- Walls of the junction box where a robot's five motor cables meet their connector.
- Back: a flat plate with the cable glands. Front: a flat lid with the connector. Both are 156 × 146 mm and sealed to the walls by flat gaskets.
- Four M6 screws, 140 mm long, clamp the stack from the front, at (±70, ±65) from the centre. They must stay outside the sealed space.
- A second box stands beside it, 164 mm from centre to centre.
- Inside: bared cores of up to 4 mm², about 140 mm long, bend from the glands to the connector, which reaches 6 mm behind the lid.
- The walls need an earth point of their own for an M5 stud.
- IP65, hosed down. 800 a year.

The same section is needed from front to back, so an aluminium extrusion sawn to length makes the walls without joints or corner welds that could leak. It is 6063-T6, powder coated.

Walls are 4 mm thick, which also gives the gaskets their land. In each corner the profile carries a screw way of 8 mm, with at least 4 mm of metal all round it, so the long screws never enter the sealed space. They are M6; the extra width takes up the scatter of an extruded hole over its length.

I cut it 108 mm deep, so that the stiff cores can turn in a loose bend rather than a fold. At 156 mm wide it leaves 8 mm to the next box.

A 5 mm hole in one side, 64 mm from the back edge, takes the earth stud.

The part in CadQuery (millimetres):

```python
"""Motor box."""

import cadquery as cq


def corners(x, y):
    return ((x, y), (-x, y), (-x, -y), (x, -y))


BOX_SIZE = (156, 146)
BOX_DEPTH = 108
BOX_WALL = 4
BOX_SCREWS, BOX_PORT, BOX_CORNER = corners(70, 65), 8, 6  # the ports are wide enough for the extrusion's scatter
BOX_STUD = (-BOX_SIZE[0] / 2, -24, 64)
STUD_HOLE = 5


def box_inside():
    x, y = (size / 2 - BOX_WALL for size in BOX_SIZE)
    quarter = [(x, y - 12), (x - 8, y - 12), (x - 12, y - 8), (x - 12, y)]
    return [(sx * u, sy * v) for sx, sy in corners(1, 1) for u, v in quarter[::sx * sy]]


hollow = cq.Workplane("XY").polyline(box_inside()).close().extrude(BOX_DEPTH)
earth_stud = cq.Workplane("YZ", origin=BOX_STUD).circle(STUD_HOLE / 2).extrude(BOX_WALL + 1)

result = (
    cq.Workplane("XY")
    .box(*BOX_SIZE, BOX_DEPTH, centered=(True, True, False))
    .edges("|Z")
    .fillet(BOX_CORNER)
    .faces(">Z")
    .workplane(origin=(0, 0, BOX_DEPTH))
    .pushPoints(BOX_SCREWS)
    .hole(BOX_PORT)
    .cut(hollow)
    .cut(earth_stud)
)
```
